Background: the foot of a robot arm is open underneath, where its cables are spliced. This piece closes it to IP54 and comes off for service while the arm is unbolted.

Requirements, measured from the foot's mounting face:
- It lies in a round recess 162 mm across and 5 mm deep.
- Eight M3 threads, 8 mm deep, in the recess floor on a 152 mm circle, from 22.5°.
- An O-ring, 140 mm inside with a 2 mm cord, lies in a rebate 1.6 mm deep in that floor and has to be pressed flat with it.
- Nothing, screw heads included, may stand beyond the mounting face. M3 button heads are 1.7 mm high.
- No load but the O-ring's.
- 500 a year.

A plain disc is enough, so I have it laser-cut from 5052 sheet with its eight holes, deburred on both faces, and do nothing more to it. A burr left on would hold it off the recess floor, and could cut fingers at service. That aluminium resists corrosion without paint.

Thickness is the one real choice. The recess is 5 mm deep and the screw heads take 1.7 mm. A 2.5 mm sheet leaves the heads about 0.8 mm inside the mounting face. A 4 mm sheet would push them out of it. A thinner one would bow more between the screws, which stand 58 mm apart, and the O-ring needs even pressure all round.

The disc is 160 mm across, 1 mm clear of the recess on every side, so it drops in and lifts out easily. The 3.4 mm holes leave 2.3 mm of metal to the edge.

The part in CadQuery (millimetres):

```python
"""Base cover. Z0 is its outer face, 2.5 mm inside the foot's mounting face; Z points into the foot."""

import cadquery as cq

CLEARANCE = {2: 2.4, 2.5: 2.9, 3: 3.4, 4: 4.5, 5: 5.5, 6: 6.6, 8: 9, 10: 11}
BASE_RECESS = (162, 5)
COVER, COVER_CIRCLE, COVER_SCREWS = 2.5, 152, 8


def make_base_cover():
    return (
        cq.Workplane("XY")
        .circle(BASE_RECESS[0] / 2 - 1)
        .polarArray(COVER_CIRCLE / 2, 180 / COVER_SCREWS, 360, COVER_SCREWS)
        .circle(CLEARANCE[3] / 2)
        .extrude(COVER)
    )


result = make_base_cover()
```
